This canopy covers a small quadcopter's electronics and carries its video kit. Origin: craft centre on the floor, nose towards -x, in mm.

It stands on the frame at z 16.5, with M1.4 screws 22.3 out on both axes: at the sides from above, at nose and tail from below with tips at z 19.5. It holds:
- a video board, 30.1 square, turned 45 degrees, top face at z 21, holes 18.03 out on the axes, shedding 4 W
- a camera, 14 wide, M2 thread each side, pivot at x -14.4, z 34.3, lens 8.6 across, tilting 0 to 45 degrees up
- an antenna's soft 2 mm stem, rising 23 degrees rearwards through x 19.2, z 33; a tail guard, screwed at x 8.2, grips it from above.

Visor and fins screw on at x -10, y ±8.5 and x 2.7, y ±8.3. Crashes load the kit with 16 N. Front propellers, 40 across, turn at x -26.5, y ±26.5. Yearly need: 20,000.

A shell that carries the kit saves a second bracket. I mould it in PP with a 0.9 mm wall, and the ribs inside do the holding.

Two cheeks, 1.1 mm thick and 14 mm apart, take the camera, and its M2 screws clamp them. The lens slot is 10.6 mm wide, 1 mm clear on each side. The video board hangs from four bosses, with M1.4 × 5 screws biting 4 mm.

Large openings in each flank let air reach the board and a driver reach the camera's screws. They can't be formed by a straight pull, so the mould has a slide on each side.

At the tail a lower jaw with a 1.8 mm groove squeezes the 2 mm stem. In front of it a window lets the antenna's plug pass. The camera bay makes the nose overhang the front propellers by about 2 mm, so the rim arches up to z 20 there to let air in.

The model, in FreeCAD:

```python
"""Canopy."""

import math
import FreeCAD as App
import Part
from FreeCAD import Vector

DRAFT = 1
LEAST_DRAFT = 0.6
PILOT_D = 1.1
CLEAR_D = 1.6
TIP_ROOM = 0.5  # under a screw in a blind hole
BOSS_D = 3.3
SCREW_LENGTHS = {"Motor screw": 3, "Visor screw": 4, "Canopy screw": 5, "Stack screw": 6}
CAMERA_SCREW = (2, 4, 3.5, 1.3)  # thread, length, head, height of the head
RING_TOP = 16.5
RIB_T = 1.1
BOARD_POST = 25.5 / math.sqrt(2)  # the whoop boards' 25.5 mm square, turned 45 degrees
CANOPY_POST = 22.3
END_POST_Z = 13.5
WALL = 0.9
SPINE = [(-28, 14), (-26.9, 22.5), (-25.2, 29), (-22.2, 36), (-17.3, 41.6), (-10.5, 43.5), (-3, 43.3), (4, 40.8), (10, 36.4), (16, 30.2), (21, 23.2), (25.3, 14)]
CREASE = [(-24.8, 14), (-24, 22.5), (-23, 28.5), (-21.3, 34), (-18, 38.3), (-11, 39.5), (-4, 38.7), (2.5, 37.1), (8, 34.4), (13.3, 29.8), (17.6, 23), (21.5, 14)]
CREASE_Y = 10
CREASE_R = 1.2
SHOULDER = (26, 0.6, 0.3)  # y of its far edge, and the crease's scale there in x and z
FLANK_X = [-29, -24, -19, -13, -7, -3, 0, 3, 7, 12, 18, 26.5]
FLANK = {
    13: [1.6, 6.5, 10.2, 13.4, 17.8, 21.4, 22.6, 21.2, 17.2, 12.6, 8.6, 2.4],
    21.5: [1.4, 6.3, 10.0, 13.0, 16.7, 19.6, 20.5, 19.4, 16.0, 12.1, 8.2, 2.2],
    30: [1.2, 6.1, 9.8, 12.4, 14.3, 15.4, 15.6, 15.1, 13.7, 11.5, 7.9, 2.0],
    38.5: [1.0, 5.9, 9.6, 12.0, 12.6, 12.4, 12.2, 12.0, 11.8, 10.8, 7.6, 1.8],
    47: [0.8, 5.7, 9.4, 11.7, 12.0, 11.6, 11.3, 11.1, 10.9, 10.3, 7.3, 1.6],
}
SCOOP = (-1.6, 17.6, 31.4, 3.8)  # x, y, z and radius of the dish round the oval hole
FRONT_WINDOW = [(-19.7, 31.5, 1.5), (-19.7, 35.2, 1.5), (-14, 36.4, 8), (-9.3, 35.8, 3.2), (-9.3, 24.6, 2.7)]
OVAL_HOLE = [(-3.2, 29.2, 1.2), (-3.3, 33, 1.2), (0.4, 33, 1.3), (-0.3, 29.2, 1.2)]
REAR_OPENING = [(-4.9, 17.6, 3.4), (-4.9, 25.2, 2.2), (2.1, 25.2, 0.2), (2.3, 31.4, 3), (10.6, 30.2, 5), (16.4, 23.2, 8), (19.2, 17.6, 1)]
RIM_ARCH = [(-26, RING_TOP), (-15.5, 20), (-4.6, RING_TOP)]
LENS_SLOT = (10.6, 28.8, -15.7, 3.6)  # width, bottom, rear end, radius there
FOOT = (5.2, 1.1)  # width, thickness
FOOT_INSIDE_Y = 20.5  # the video board's corner passes here
CHEEK = (-18.8, -11.1, 30.8, 1.1)  # front, rear, bottom, thickness
SPARE_HOLE = (-17.5, 33.2, 1.2)
VIDEO_BOSS_TOP = 26.8
END_BOSS_TOP = 21
NOSE_BRACKET_TOP = 26.2
TILT_STOP_X = -8.6
VISOR_SCREW = (-10, 8.5, 41.8)  # x, y and height of the head's seat
SADDLE_SCREW = (2.7, 8.3, 36)
GUARD_SCREW = (8.2, 0, 32.4)
TRIM_POST = (3, 1.1)  # diameter of the saddle's posts, and the floor of their sockets and the guard's in the canopy
ANTENNA_AT = (19.2, 0, 33)
ANTENNA_RISE = 23
STEM = (2, -9.7, 8.8)  # diameter, from, to
STEM_COLLAR = (2.8, 0.8)  # at the sleeve's inner end, in front of the jaws
JAWS = (STEM[1] + STEM_COLLAR[1], -3.5)  # from and to, along the stem
JAW_BORE = 1.8  # squeezes the stem's soft sleeve by a tenth
JAW_GAP = 0.2
JAW_W = 3.2
JAW_REACH = 8  # behind the screw
JAW_PLAY = 0.2
JAW_T = 1.9  # from the stem's axis to a jaw's back
JAW_WINDOW_X = 9.7  # collar and U.FL plug pass between here and the lower jaw
PIVOT = (-14.4, 0, 34.3)
CAMERA = (14, 13, 6.8)  # width, height, and its back behind the pivot
VIDEO_TOP = 21
VIDEO_T = 1


def wire(*curves):
    return Part.Wire([c.toShape() for c in curves])


def polygon(points):
    """A face through points (u, v)."""
    corners = [Vector(u, v, 0) for u, v in points]
    return Part.Face(Part.makePolygon(corners + corners[:1]))


def rounded(corners):
    """A face through corners (u, v, radius)."""
    bends = []
    for k, (u, v, r) in enumerate(corners):
        p = Vector(u, v, 0)
        if not r:
            bends.append((p,))
            continue
        before = (Vector(*corners[k - 1][:2], 0) - p).normalize()
        after = (Vector(*corners[(k + 1) % len(corners)][:2], 0) - p).normalize()
        half = before.getAngle(after) / 2
        inward = (before + after).normalize()
        length = r / math.tan(half)
        bends.append((p + before * length, p + inward * (r / math.sin(half) - r), p + after * length))
    curves = []
    for k, bend in enumerate(bends):
        if len(bend) == 3:
            curves.append(Part.Arc(*bend))
        curves.append(Part.LineSegment(bend[-1], bends[(k + 1) % len(bends)][0]))
    return Part.Face(wire(*curves))


def polar(r, angle):
    return r * math.cos(math.radians(angle)), r * math.sin(math.radians(angle))


def inset(height):
    """What the draft takes from each side over a height."""
    return height * math.tan(math.radians(DRAFT))


def hang_disc(x, y, d, top, bottom):
    """A round post from top to bottom, d wide at the top, with draft towards the bottom."""
    high = top - bottom
    return Part.makeCone(d / 2 - inset(high), d / 2, high, Vector(x, y, bottom))


def hang_block(x, y, length, width, top, bottom):
    """A wall from top to bottom, with draft towards the bottom."""

    def section(z, by):
        a, b = length / 2 - by, width / 2 - by
        corners = [Vector(x + i * a, y + j * b, z) for i, j in ((-1, -1), (1, -1), (1, 1), (-1, 1))]
        return Part.makePolygon(corners + corners[:1])

    return Part.makeLoft([section(top, 0), section(bottom, inset(top - bottom))], True, True)


def hang_jaw(width, top, bottom):
    """A slot from the guard's screw to behind the jaws, with draft towards the bottom."""
    x0, x1 = GUARD_SCREW[0], GUARD_SCREW[0] + JAW_REACH

    def section(z, r):
        return wire(
            Part.LineSegment(Vector(x0, -r, z), Vector(x1, -r, z)),
            Part.Arc(Vector(x1, -r, z), Vector(x1 + r, 0, z), Vector(x1, r, z)),
            Part.LineSegment(Vector(x1, r, z), Vector(x0, r, z)),
            Part.Arc(Vector(x0, r, z), Vector(x0 - r, 0, z), Vector(x0, -r, z)),
        )

    return Part.makeLoft([section(top, width / 2), section(bottom, width / 2 - inset(top - bottom))], True, True)


def sideways(face, y0, y1):
    """A face drawn in (x, z), pushed along y."""
    upright = face.rotated(Vector(0, 0, 0), Vector(1, 0, 0), 90)
    return upright.translated(Vector(0, y0, 0)).extrude(Vector(0, y1 - y0, 0))


def over(profile, width, top):
    """All between a side profile (x, z) and the height top that lies within the jaw's slot, with draft towards the bottom."""
    (x0, z0), (x1, z1) = profile[0], profile[-1]
    outline = polygon([(x0 - 5, z0), *profile, (x1 + 5, z1), (x1 + 5, top + 1), (x0 - 5, top + 1)])
    body = hang_jaw(width, top, min(z for _, z in profile) - 1)
    return body.common(sideways(outline, -20, 20)).removeSplitter()


def pin(x, y, d, z0, z1):
    return Part.makeCylinder(d / 2, z1 - z0, Vector(x, y, z0))


def with_mirror(shape):
    return [shape, shape.mirror(Vector(0, 0, 0), Vector(0, 1, 0))]


QUARTERS = (0, 90, 180, 270)


def shifted(points, by):
    """An open curve's points, moved square to it: outward for a curve that runs clockwise."""
    out = []
    for k, (u, v) in enumerate(points):
        (u0, v0), (u1, v1) = points[max(k - 1, 0)], points[min(k + 1, len(points) - 1)]
        step = by / math.hypot(u1 - u0, v1 - v0)
        out.append((u - (v1 - v0) * step, v + (u1 - u0) * step))
    return out


def steps(points):
    """Parameters for splines through rows like this one, so that a loft's lines run from point to point."""
    run = [0]
    for a, b in zip(points, points[1:]):
        run.append(run[-1] + math.dist(a, b))
    return run


def spline(points, parameters):
    curve = Part.BSplineCurve()
    curve.interpolate(Points=points, Parameters=[float(t) for t in parameters])
    return curve


def loft(sections):
    return Part.makeLoft(sections, True, False, False, 8)


def crown(lift=0.0):
    """The arched top of the canopy with its two shoulders, lift outside its skin."""

    def section(points, y):
        row = [Vector(x, y, z) for x, z in points]
        return wire(spline(row, steps(SPINE)), Part.LineSegment(row[-1], row[0]))

    far_y, sx, sz = SHOULDER
    y, base = CREASE_Y + 0.65 * lift, CREASE[0][1]
    crease = shifted(CREASE, 0.8 * lift)
    far = shifted([(x * sx, base + (z - base) * sz) for x, z in CREASE], 1.5 * lift)
    body = loft([section(crease, -y), section(shifted(SPINE, lift), 0), section(crease, y)])
    shoulders = [loft([section(crease, side * y), section(far, side * far_y)]) for side in (-1, 1)]
    return body.fuse(shoulders).removeSplitter()


def dome(lift=0.0):
    """The canopy as one full body, lift outside its skin: the crown between the flanks, less the two dishes."""

    def section(z, widths):
        row = shifted(list(zip(FLANK_X, widths)), lift)
        right, left = ([Vector(x, side * max(y, 0.2), z) for x, y in row] for side in (1, -1))
        return wire(
            spline(right, FLANK_X),
            Part.LineSegment(right[-1], left[-1]),
            spline(left, FLANK_X),
            Part.LineSegment(left[0], right[0]),
        )

    x, y, z, r = SCOOP
    (mid_y, mid_z), (end_y, end_z) = polar(r - lift, -46.5), polar(r - lift, -3)
    low, end = Vector(x, y, z - r + lift), Vector(x, y + end_y, z + end_z)
    rim, middle = end + Vector(0, 0.5, 10), Vector(x, y, end.z + 10)
    bowl = wire(
        Part.Arc(low, Vector(x, y + mid_y, z + mid_z), end),
        Part.LineSegment(end, rim),
        Part.LineSegment(rim, middle),
        Part.LineSegment(middle, low),
    )
    dish = Part.Face(bowl).revolve(Vector(x, y, 0), Vector(0, 0, 1), 360)

    body = loft([section(height, widths) for height, widths in FLANK.items()])
    body = body.common(crown(lift)).removeSplitter()
    if not lift:
        creases = [e for e in body.Edges if e.BoundBox.ZMax > RING_TOP and e.BoundBox.YLength > 1 and abs(e.CenterOfMass.y) > 1]
        body = body.makeFillet(CREASE_R, creases)
    return body.cut(with_mirror(dish)).removeSplitter()


def side_openings():
    """The three openings of the +y flank, as far out as a slide reaches."""
    return [sideways(rounded(corners), 3, 30) for corners in (FRONT_WINDOW, OVAL_HOLE, REAR_OPENING)]


def cheek_holes():
    """The pivot's hole and the spare hole in the +y cheek."""
    holes = [(PIVOT[0], PIVOT[2], CAMERA_SCREW[0] + 0.1), SPARE_HOLE]
    y = CAMERA[0] / 2 - 0.5
    return [Part.makeCylinder(d / 2, 14 - y, Vector(x, y, z), Vector(0, 1, 0)) for x, z, d in holes]


def lens_slot():
    """The slot of the lens, open upward, and the well over the nose bracket."""
    width, bottom, rear, radius = LENS_SLOT
    r, x, top = width / 2, -32, bottom + 22
    a, b = Vector(x, -r, bottom + r), Vector(x, r, bottom + r)
    c, d = Vector(x, r, top), Vector(x, -r, top)
    profile = wire(
        Part.Arc(a, Vector(x, 0, bottom), b),
        Part.LineSegment(b, c),
        Part.LineSegment(c, d),
        Part.LineSegment(d, a),
    )
    slot = Part.Face(profile).extrude(Vector(32 + rear + 1, 0, 0))
    side = width / 2 + 0.2
    plan = rounded([(rear - 20, -side, radius), (rear, -side, radius), (rear, side, radius), (rear - 20, side, radius)])
    slot = slot.common(plan.translated(Vector(0, 0, bottom - 1)).extrude(Vector(0, 0, 23)))
    well = hang_block(-BOARD_POST - 2.4, 0, 8.8, BOSS_D + 1, bottom + 2, NOSE_BRACKET_TOP)
    return slot.fuse(well).removeSplitter()


def canopy_underside():
    """All below the canopy's rim, which arches over the front rings."""
    a, b, c = (Vector(u, v, 0) for u, v in RIM_ARCH)
    d, e = Vector(c.x, 12, 0), Vector(a.x, 12, 0)
    arch = Part.Face(wire(Part.Arc(a, b, c), Part.LineSegment(c, d), Part.LineSegment(d, e), Part.LineSegment(e, a)))
    under = Part.makeBox(80, 60, 12, Vector(-40, -30, RING_TOP - 12))
    return under.fuse(with_mirror(sideways(arch, 2.6, 30))).removeSplitter()


def by_stem(along, up):
    """The place (x, z) so far along the antenna's axis and above it."""
    c, s = polar(1, ANTENNA_RISE)
    return ANTENNA_AT[0] + c * along - s * up, ANTENNA_AT[2] + s * along + c * up


def jaw_bore():
    x, z = by_stem(JAWS[0] - 0.5, 0)
    c, s = polar(1, ANTENNA_RISE)
    return Part.makeCylinder(JAW_BORE / 2, JAWS[1] - JAWS[0] + 1, Vector(x, 0, z), Vector(c, 0, s))


def jaw_housing(top):
    """Holds the guard's screw and the lower jaw, whose front face stops the stem's collar."""
    up = (GUARD_SCREW[2] - by_stem(JAWS[0], 0)[1]) / math.cos(math.radians(ANTENNA_RISE))
    return over([by_stem(JAWS[0], up), by_stem(JAWS[0], -JAW_T), by_stem(JAWS[1], -JAW_T)], JAW_W + JAW_PLAY + 2 * WALL + 0.3, top)


def jaw_pocket():
    """The socket of the guard's post and jaw, down to the lower jaw's face and groove."""
    seat, face = GUARD_SCREW[2] + TRIM_POST[1], [by_stem(along, -JAW_GAP / 2) for along in (JAWS[0] - 1.2, JAWS[1] + 0.5)]
    pocket = over([(JAW_WINDOW_X - 0.05, seat), (JAW_WINDOW_X, face[0][1]), *face], JAW_W + JAW_PLAY + 0.4, 41)
    return pocket.fuse(jaw_bore()).removeSplitter()


def canopy_ribs():
    """What hangs inside the canopy, each running up through the crown: cheeks, nose bracket, bosses, the tilt stop and the antenna's jaw."""
    top = 46
    front, rear, bottom, thick = CHEEK
    lean = lambda z: (z - PIVOT[2]) * math.tan(math.radians(LEAST_DRAFT))
    y0, y1 = CAMERA[0] / 2, CAMERA[0] / 2 + thick
    corners = [(y0 - lean(bottom - 1), bottom - 1), (y1 + lean(bottom - 1), bottom - 1), (y1 + lean(top), top), (y0 - lean(top), top)]
    corners = [Vector(front - 1, y, z) for y, z in corners]
    cheek = Part.Face(Part.makePolygon(corners + corners[:1])).extrude(Vector(rear - front + 2, 0, 0))
    side = rounded([(front, bottom, 0.6), (rear, bottom, 1.5), (rear + 0.3, top, 0), (front - 0.3, top, 0)])
    cheek = cheek.common(sideways(side, y0 - 1, y1 + 1))
    wider = lambda d, z: d + 2 * inset(top - z)
    boss = lambda x, y, z, d=BOSS_D: hang_disc(x, y, wider(d, z), top, z)
    return [
        *with_mirror(cheek),
        *with_mirror(hang_block(0, BOARD_POST - 1.5, wider(BOSS_D - 0.3, VIDEO_TOP), 2, top, VIDEO_TOP + 0.3)),
        boss(-CANOPY_POST, 0, RING_TOP - 1), boss(-BOARD_POST, 0, VIDEO_TOP), boss(BOARD_POST, 0, VIDEO_TOP),
        hang_block(-CANOPY_POST - 3, 0, 6, wider(WALL, RING_TOP), top, RING_TOP - 1),
        hang_block(-BOARD_POST - 2, 0, 4, wider(RIB_T, VIDEO_TOP), top, VIDEO_TOP + 0.3),
        hang_block(TILT_STOP_X, 0, 1.2, 4, top, PIVOT[2] + CAMERA[1] / 2),
        *with_mirror(boss(*VISOR_SCREW[:2], VISOR_SCREW[2] - SCREW_LENGTHS["Visor screw"] - 0.2, 2.8)),
        *with_mirror(boss(*SADDLE_SCREW, TRIM_POST[0] + 1.8)), jaw_housing(top),
    ]


def canopy_bosses():
    """The bosses that show outside: the video board's two in the rear openings, the one at the tail, and the end of the antenna's jaw."""

    def section(z, r):
        a, b = Vector(r, BOARD_POST, z), Vector(-r, BOARD_POST, z)
        c, d = Vector(-r, BOARD_POST - r, z), Vector(r, BOARD_POST - r, z)
        return wire(
            Part.Arc(a, Vector(0, BOARD_POST + r, z), b),
            Part.LineSegment(b, c),
            Part.LineSegment(c, d),
            Part.LineSegment(d, a),
        )

    wide = BOSS_D / 2 + (VIDEO_BOSS_TOP - VIDEO_TOP) * math.tan(math.radians(LEAST_DRAFT))
    side = Part.makeLoft([section(VIDEO_TOP, BOSS_D / 2), section(VIDEO_BOSS_TOP, wide)], True, True)
    rim = [e for e in side.Edges if e.CenterOfMass.z > VIDEO_BOSS_TOP - 0.01 and e.CenterOfMass.y > BOARD_POST - wide + 0.1]
    side = side.makeFillet(1.2, rim)

    tail_top = END_BOSS_TOP + 1.4
    tail = hang_disc(CANOPY_POST, 0, BOSS_D + 0.2, tail_top, RING_TOP - 1)
    tail = tail.makeFillet(1.2, [e for e in tail.Edges if e.CenterOfMass.z > tail_top - 0.01])

    jaw = polygon([by_stem(JAWS[1], 0.2), by_stem(JAWS[1], -3.9), by_stem(JAWS[1] - 2.3, 0.2)])
    return [*with_mirror(side), tail, sideways(jaw, -JAW_W / 2, JAW_W / 2)]


def canopy_feet():
    z = RING_TOP - 1
    a, b, c = (Vector(*polar(FOOT[0] / 2, angle), z) + Vector(0, CANOPY_POST, 0) for angle in (35, 90, 145))
    d, e = Vector(-4.9, 18.2, z), Vector(4.9, 18.2, z)
    plan = wire(Part.Arc(a, b, c), Part.LineSegment(c, d), Part.LineSegment(d, e), Part.LineSegment(e, a))
    return with_mirror(Part.Face(plan).extrude(Vector(0, 0, FOOT[1] + 1)))


def canopy_room():
    """The inside of the dome; the wall is thicker behind each foot."""
    return dome(-WALL).cut(with_mirror(hang_block(0, FOOT_INSIDE_Y + 2, 12, 4.1, VIDEO_TOP, 12))).removeSplitter()


def trim_post(screw, high, play=0):
    """The post over a screw that comes from inside the canopy; with play, its socket."""
    x, y, z = screw
    d, floor = TRIM_POST
    return hang_disc(x, y, d + play + 2 * inset(high), z + floor + high, z + floor)


def trim_sockets():
    return [*with_mirror(trim_post(SADDLE_SCREW, 4, 0.3)), jaw_pocket()]


def canopy_pins():
    """The upright holes of the screws."""
    pins = [pin(*polar(BOARD_POST, a), PILOT_D, VIDEO_TOP - 1, VIDEO_TOP - VIDEO_T + SCREW_LENGTHS["Canopy screw"] + TIP_ROOM) for a in QUARTERS]
    pins += [pin(side * CANOPY_POST, 0, PILOT_D, RING_TOP - 1, END_POST_Z + SCREW_LENGTHS["Stack screw"] + TIP_ROOM) for side in (-1, 1)]
    pins += with_mirror(pin(0, CANOPY_POST, CLEAR_D, RING_TOP - 1, RING_TOP + FOOT[1]))
    for x, y, z in (SADDLE_SCREW, GUARD_SCREW):
        pins += [pin(x, v, CLEAR_D, z - 1, z + 4.5) for v in {y, -y}]
    pins += with_mirror(pin(*VISOR_SCREW[:2], PILOT_D, VISOR_SCREW[2] - 5, VISOR_SCREW[2]))
    return pins


first, *others = canopy_ribs()
ribs = first.fuse(others).removeSplitter()
ribs = ribs.common(dome(-WALL / 2)).removeSplitter()

canopy = dome().fuse(canopy_feet()).removeSplitter()
canopy = canopy.cut(canopy_room()).removeSplitter()
canopy = canopy.cut([s for opening in side_openings() for s in with_mirror(opening)]).removeSplitter()
canopy = canopy.fuse([ribs, *canopy_bosses()]).removeSplitter()
canopy = canopy.cut([canopy_underside(), lens_slot(), *trim_sockets()]).removeSplitter()
canopy = canopy.cut([*canopy_pins(), *(s for hole in cheek_holes() for s in with_mirror(hole))]).removeSplitter()

result = canopy
Part.show(result)
```
